A fitter looking down on our transformer must see which of the two output terminals is which. We need a blank strip to carry their names, with one field per terminal and the border between the fields recognisable.

It sits on a flat, sloping land along the front of the terminal housing's top. Take the middle of the land's rear edge as datum. The land is 15.8 mm long and flat for 4.8 mm toward the front, where it rounds off. The terminals are 3.75 mm to either side of the datum. Under each, the land has a pocket 6 mm long and 2 mm wide, whose middle is 2.2 mm from the rear edge. The screwdriver holes begin 0.2 mm behind that edge and must stay open.

Nothing loads the strip. It lives in a dry cabinet at 40 °C, on a transformer that runs warm. Yearly quantity: 10,000.

A flat strip with a plain outline is cheapest die cut, here from 0.25 mm white polyester film with its own adhesive.

It is 15 mm long, two fields of 7.5 mm, so each name is centred on its terminal. The housing's land shows 0.4 mm beyond either end.

The width is 4.4 mm on a flat of 4.8 mm. The strip therefore stops short of the rounded front edge, where it would start to peel, and stays off the driver holes behind. It also closes the 2 mm wide pockets and keeps about 1.2 mm of glued land in front of and behind them.

A small V nick in each long edge, 0.6 mm deep, marks the border between the fields without any printing. The corners are rounded to 1 mm, as sharp ones lift more easily.

The model, in build123d:

```python
"""Output marker. The origin is the middle of its glued underside, 2.2 mm down the land from the datum; the strip's rear edge lies on the land's."""

from build123d import *

PITCH = 7.5
OUT_POLES = 2
MARKER_W = 4.4
MARKER_T = 0.25
MARKER_NICK = 0.6
LABEL_R = 1
long = OUT_POLES * PITCH
wide = MARKER_W
thick = MARKER_T
nicks = OUT_POLES - 1

with BuildPart() as label:
    with BuildSketch():
        RectangleRounded(long, wide, LABEL_R)
        if nicks:
            with GridLocations(PITCH, wide, nicks, 2):  # between the poles' fields
                RegularPolygon(MARKER_NICK, 4, mode=Mode.SUBTRACT)
    extrude(amount=thick)

result = label.part
```
